This piece joins a softener's control valve to its tank and keeps the water going down apart from the water coming up. Heights are from the neck's top face.

- Neck: female thread 72 mm x 3.175 mm, from −11 to −32; above it an 80 mm recess, 5.6 mm deep, for a 71 x 5 O-ring.
- Riser: 26.7 mm pipe on the axis, its top at 0 ±17. Its 26.5 x 3 O-ring is kept in by a ring 31.8 mm across and 4 mm thick.
- Strainer: 62.6 mm collar, 9 mm high, with 64 mm snap barbs, 5.2 mm above the shoulder that meets this part's lower end.
- Valve flange: 102 mm, face at +24, held by a clamp with 15° faces. It has 4.3 mm locating holes at 46.5 mm radius, at 90° and 240°.
- Flat seal: 84 mm, 3 mm thick, to be squeezed to 2.3 mm. Its opening beyond y = 18 serves the tank's top, the middle one the riser; the two beside that, inlet and outlet, must end blind on this part. Its bars are 3.5 mm wide at y = 16 and, from there toward −y, 3.1 mm wide at x = ±12.25.
- 6.9 bar; 20,000 a year.

At 6.9 bar the neck's seal lifts this part with π/4 × 80² × 0.69 = 3.5 kN, all of it through the thread. I mould it in 30% glass-filled polypropylene, then turn thread and strainer groove, which a mould would not release simply.

The 72 mm barrel reaches 30 mm into the neck. Its O-ring has 4 mm of room for a 5 mm cord, 20% squeeze. A central socket takes the riser up to 18 mm above the neck, so its length may vary. Five spokes hold that socket, and water for the bed passes round it.

Above the neck a 70 mm waist with outside ribs in nine parallel planes carries the clamp's pull; a solid block would sink and warp. The seal lies in a recess 2.3 mm deep, whose rim stops the squeeze, and low ridges keep its bars in place. Two pins at uneven angles let the valve seat one way only. An octagon 90 mm across flats takes a spanner.

The model, in CadQuery:

```python
"""Valve base. Heights are from the axis of the valve's piston, 68 mm above the neck's top face; NECK_TOP and VALVE_Z, the axis itself, are from the floor."""

import math
import cadquery as cq

NECK_TOP = 1118
NECK_THREAD = 72
PIPE_D = 26.7
TOP_BASKET_COLLAR = 9
VALVE_Z = 1186
WALL = 3.5
SEALS = (40, 16, 0, -16, -32)  # y of the valve's piston seals; the flat seal's cross bar lies under the second
SKIRT_D = 83
SKIRT_WALL = 3.2
RIB_X = 12.25
FLANGE_D, FLANGE_Z, FLANGE_RIM, FLANGE_ANGLE = 102, -44, 3.1, 15
GASKET_GAP = 2.3
GASKET_D = 84
GASKET_ROOM = 1
RIDGE = 1.2
RIDGE_H = 1.8
KEY_R, KEY_D, KEY_ANGLES = 46.5, 4, (90, 240)  # keys; uneven, so that the valve seats one way only
BASE_SEAT = NECK_TOP - VALVE_Z
BASE_BORE = 62
DECK_T = 3.6
BASE_END, BASE_FLATS, BASE_WAIST = BASE_SEAT - 30, 90, 70  # threaded barrel; octagon for a spanner
BASE_RIB, GUSSETS, SPOKES = 2.6, range(-40, 41, 10), (30, 150, 210, 270, 330)  # ribs outside, by y, and inside, by angle
RIM_CORE = (90, 96, 1.5)  # a groove that cores the rim out: diameters and depth
BASKET_GROOVE = (BASE_BORE + 2.2, 5, 2.15)  # the top basket snaps into it: diameter, start and width
RISER_RECESS = 31.8
RISER_RECESS_H = 8.2
CLAMP_LIP = 87


def slope(length, degrees):
    return length * math.tan(math.radians(degrees))


def ring(section):
    """Revolves a closed section, given as (diameter, height), about z."""
    return cq.Workplane("XZ").polyline([(d / 2, z) for d, z in section]).close().revolve()


def turn(rows):
    """A solid of revolution through rows of (diameter, height)."""
    return ring([(0, rows[0][1]), *rows, (0, rows[-1][1])])


def post(d, start, end):
    """A round boss or hole from start to end."""
    return cq.Workplane("XY", origin=(0, 0, start)).circle(d / 2).extrude(end - start)


def flange_cone(d):
    """How far the clamp's V stands off the flange's rim at this diameter."""
    return slope((FLANGE_D - d) / 2, FLANGE_ANGLE)


FLANGE_BOTTOM = FLANGE_Z - FLANGE_RIM - 1.6


def rooms(inset):
    """The four rooms under the valve body: tank top, inlet, riser, outlet."""
    across = cq.Workplane("XY").center(0, SEALS[1]).rect(SKIRT_D, WALL + 2 * inset).extrude(RIDGE_H)
    ribs = (
        cq.Workplane("XY")
        .pushPoints([(side * RIB_X, SEALS[1] - SKIRT_D / 2) for side in (-1, 1)])
        .rect(WALL - 0.4 + 2 * inset, SKIRT_D)
        .extrude(RIDGE_H)
    )
    return (
        cq.Workplane("XY")
        .circle(SKIRT_D / 2 - SKIRT_WALL - inset)
        .extrude(RIDGE_H)
        .cut(across)
        .cut(ribs)
        .edges("|Z")
        .fillet(1.5)
    )


deck, under = FLANGE_Z - GASKET_GAP, FLANGE_BOTTOM - flange_cone(CLAMP_LIP - 1)
roof, (inner, outer, sunk) = deck - DECK_T, RIM_CORE

# they carry the clamp's pull down to the barrel
gusset_h = under - BASE_SEAT
gusset_z = (under + BASE_SEAT) / 2 + 2
gussets = (
    cq.Workplane("YZ")
    .pushPoints([(y, gusset_z) for y in GUSSETS])
    .rect(BASE_RIB + 0.4, gusset_h)
    .extrude(CLAMP_LIP / 2, both=True, taper=0.6)
    .union(cq.Workplane("XY", origin=(0, 0, gusset_z)).box(BASE_RIB, 2 * GUSSETS[-1], gusset_h))
    .intersect(post(CLAMP_LIP - 1, BASE_SEAT, FLANGE_Z))
)

base = (
    cq.Workplane("XY", origin=(0, 0, BASE_SEAT))
    .polygon(8, BASE_FLATS / math.cos(math.pi / 8))
    .extrude(7)
    .intersect(turn([(FLANGE_D, BASE_SEAT), (FLANGE_D, BASE_SEAT + 3.5), (BASE_WAIST + 2, BASE_SEAT + 4), (BASE_WAIST, BASE_SEAT + 5)]))
    .union(turn([(FLANGE_D, FLANGE_Z), (FLANGE_D, FLANGE_BOTTOM), (CLAMP_LIP - 1, under), (BASE_WAIST + 2, under - 0.15),
                 (BASE_WAIST, under - 1), (BASE_WAIST, BASE_SEAT + 5)]))
    .union(gussets)
    .union(post(NECK_THREAD, BASE_SEAT, BASE_END).faces("<Z").edges().chamfer(2))
)
d, start, width = BASKET_GROOVE
start += BASE_END
base = base.cut(ring([(BASE_BORE, start), (d, start), (d, start + width), (BASE_BORE, start + width)]))

base = base.cut(post(GASKET_D + 2 * GASKET_ROOM, FLANGE_Z, deck))  # the rim left round it stops the gasket's squeeze
base = base.cut(ring([(inner, FLANGE_Z), (inner, FLANGE_Z - sunk), (outer, FLANGE_Z - sunk), (outer, FLANGE_Z)]))

# ridges keep the gasket's bars in place
ridges = rooms(GASKET_ROOM).cut(rooms(GASKET_ROOM + RIDGE))
base = base.union(ridges.translate((0, 0, deck)))

base = base.cut(ring([(36.4, BASE_END), (BASE_BORE + 1, BASE_END), (BASE_BORE, roof), (37.4, roof)]))

# spokes tie the riser's socket to the barrel
spoke = (
    cq.Workplane("XY", origin=(BASE_BORE / 2 - 6, 0, roof))
    .rect(16, BASE_RIB)
    .extrude(BASE_END + TOP_BASKET_COLLAR + 5 - roof, taper=0.55)
)
for angle in SPOKES:
    base = base.union(spoke.rotate((0, 0, 0), (0, 0, 1), angle))

base = base.cut(turn([(RISER_RECESS, BASE_END), (RISER_RECESS, BASE_END + RISER_RECESS_H), (PIPE_D + 1, BASE_END + RISER_RECESS_H),
                      (PIPE_D + 0.2, roof), (17.5, roof), (17.5, FLANGE_Z)]))

# the way to the top of the bed
way_r, way_y = BASE_BORE / 2 - 0.3, 20.2
way_x = math.sqrt(way_r**2 - way_y**2)
way = (
    cq.Workplane("XY", origin=(0, 0, FLANGE_Z))
    .moveTo(way_x, way_y)
    .threePointArc((0, way_r), (-way_x, way_y))
    .close()
    .extrude(roof - FLANGE_Z)
)
base = base.cut(way)

for angle in KEY_ANGLES:
    key = post(KEY_D, FLANGE_Z - sunk, FLANGE_Z + 2.5).translate((KEY_R, 0, 0))
    base = base.union(key.rotate((0, 0, 0), (0, 0, 1), angle))

result = base
```
